- **Job:** space and guide the rollers of a needle roller bearing between a two-stroke's piston pin and connecting rod, and keep them captive when the bearing is out of the engine.
- **Datum:** the bearing's axis and its mid-width.
- **Rollers:** 15, each 1.996 to 1.998 mm in diameter and 15.8 mm long with 0.4 mm corners. Their centres lie on a 20 mm circle, 24° apart, centred on mid-width. They must turn freely.
- **Raceways:** an 18 mm pin inside and a 22 mm eye outside, both hardened and ground.
- **Ends:** flat piston bosses at 11 mm to each side of mid-width.
- **Motion:** the rollers carry it about 8° to each side, up to 9,000 times a minute. It takes none of the piston's load.
- **Oil:** mist only, from both ends and from a hole in the eye at mid-width.
- **Number:** 30,000 a year.

The rollers must be held without pin or eye, yet run free between them. I lay them into open pockets and stake the lips over them, so hardened bars are never sprung apart. The lip gaps of 1.88 mm outside and 1.85 mm inside overlap a 1.998 mm roller by 0.059 and 0.074 mm a side.

The cage is 16MnCr5 strip, punched flat, curled and welded, which turns the pocket flanks towards the axis. It is case-hardened but tempered to 34 HRC for staking, and phosphated to hold oil.

The 18.1 mm bore centres it on the pin, and the 21.6 mm outside stays clear of the eye. At 21.7 mm wide it has 0.3 mm between the bosses. Pockets 2.1 mm wide on the rollers' circle at both ends guide each roller at two places far apart; the middle opens to 2.3 mm to let oil through. A recess 0.45 mm deep spreads oil from the eye's hole.

CAD program (CadQuery, mm):

```python
"""Cage."""

import cadquery as cq

PIN_D, EYE_D = 18, 22
PITCH_R = (PIN_D + EYE_D) / 4
COUNT = 15
STEP = 360 / COUNT
CAGE_OD, CAGE_W = 21.6, 21.7
CAGE_BORE = PIN_D + 0.1  # ground, and centres the cage on the pin
RIM_CHAMFER, BORE_CHAMFER = 0.3, 0.25
RECESS_L, RECESS_DEPTH, RECESS_RAMP, RECESS_ROOT = 8.2, 0.45, 0.3, 0.6  # round the middle of the bars
GROOVE_W, GROOVE_DEPTH, GROOVE_ROOT = 1.3, 0.4, 0.5  # beside each end ring
PAD_L = 1.2  # between recess and groove
POCKET_L, POCKET_CORNER = 16, 0.2
GUIDE_W = 2.1  # between the guide faces, at both ends
RELIEF_W = 2.3  # oil way, in the middle
PAD_CROWN = 6  # the radius that the punch leaves on each pad
PAD_SINK = 0.01  # of its crest under the end rings
BAND_DEPTH = 0.05  # the anvil's mark in the bore, under each row of pads
LIP_L, LIP_CORNER = 1.1, 0.25
OUTER_GAP, INNER_GAP = 1.88, 1.85  # between the lips of a pocket, within 0.03
LIP_RISE = 0.65  # from the pitch circle out, or in, to the edge that catches the roller
LIP_SLOPE, LIP_ROOT = 35, 0.3  # from that edge back into the flank
OUT_R, BORE_R, END = CAGE_OD / 2, CAGE_BORE / 2, CAGE_W / 2
PAD_FROM = RECESS_L / 2
PAD_AT, GROOVE_AT = PAD_FROM + PAD_L / 2, PAD_FROM + PAD_L + GROOVE_W / 2
RECESS_R, GROOVE_R = OUT_R - RECESS_DEPTH, OUT_R - GROOVE_DEPTH


def pocket_outline(radius):
    """The corners of a pocket at that distance from the axis, as (across, along)."""
    quarter = [(RELIEF_W, PAD_FROM - RECESS_RAMP), (GUIDE_W, PAD_FROM), (GUIDE_W, POCKET_L / 2)]
    flank = [(width, -z) for width, z in reversed(quarter)] + quarter
    return [(side * width / 2 * radius / PITCH_R, side * z) for side in (1, -1) for width, z in flank]


def cage_blank():
    """The cage without lips, with its pads pressed flat."""
    windows = []
    for radius in (BORE_R - 1, OUT_R + 1):
        outline = pocket_outline(radius)
        window = (
            cq.Sketch()
            .polygon(outline + outline[:1])
            .vertices(">Y or <Y")
            .fillet(POCKET_CORNER)
        )
        windows.append(window.moved(cq.Location((0, 0, radius))))
    pocket = cq.Workplane("YZ").placeSketch(*windows).loft(ruled=True).val()
    pockets = (
        cq.Workplane("XY")
        .polarArray(0, 0, 360, COUNT)
        .eachpoint(lambda loc: pocket.moved(loc))
    )

    wall = [
        (RECESS_R, PAD_FROM - RECESS_RAMP),
        (OUT_R, PAD_FROM),
        (OUT_R, END - RIM_CHAMFER),
        (OUT_R - RIM_CHAMFER, END),
        (BORE_R + BORE_CHAMFER, END),
        (BORE_R, END - BORE_CHAMFER),
    ]
    grooves = (
        cq.Workplane("XZ")
        .pushPoints([(GROOVE_R + GROOVE_ROOT, end * GROOVE_AT) for end in (1, -1)])
        .slot2D(GROOVE_W, 2 * GROOVE_ROOT, 90)
        .revolve(360, (0, 0), (0, 1))
    )
    return (
        cq.Workplane("XZ")
        .polyline(wall + [(x, -z) for x, z in reversed(wall)])
        .close()
        .revolve(360, (0, 0), (0, 1))
        .edges("%CIRCLE")
        .filter(lambda e: abs(e.radius() - RECESS_R) < 1e-6)
        .fillet(RECESS_ROOT)
        .cut(grooves)
        .cut(pockets)
    )


lip = cq.Sketch().rect(LIP_L, LIP_L).vertices().fillet(LIP_CORNER)
lips = cq.Workplane("XY")
for way, gap in ((1, OUTER_GAP), (-1, INNER_GAP)):
    plan = (
        cq.Workplane("YZ", origin=(PITCH_R + way * LIP_RISE, 0, 0))
        .rarray(gap + LIP_L, 2 * PAD_AT, 2, 2)
        .placeSketch(lip)
    )
    # past the wall; crowns and bands trim it
    lips = lips.union(plan.extrude(way * 2 * LIP_ROOT, combine=False))
    lips = lips.union(plan.extrude(-way * LIP_ROOT, combine=False, taper=LIP_SLOPE))

pocket_lips = lips.val()
cage = cage_blank().union(
    cq.Workplane("XY")
    .polarArray(0, 0, 360, COUNT)
    .eachpoint(lambda loc: pocket_lips.moved(loc))
)

# the crowns
pad = cq.Workplane("XY").circle(PAD_CROWN).extrude(PAD_L, both=True).val()
crowns = (
    cq.Workplane("XY")
    .circle(OUT_R + 1)
    .extrude(PAD_L, both=True)
    .cut(
        cq.Workplane("XY")
        .polarArray(OUT_R - PAD_SINK - PAD_CROWN, STEP / 2, 360, COUNT)
        .eachpoint(lambda loc: pad.moved(loc))
    )
)

# the bands
band = cq.Workplane("XY").circle(BORE_R + BAND_DEPTH).extrude(PAD_L / 2, both=True)

for end in (1, -1):
    cage = cage.cut(crowns.translate((0, 0, end * PAD_AT)))
    cage = cage.cut(band.translate((0, 0, end * PAD_AT)))

result = cage
```
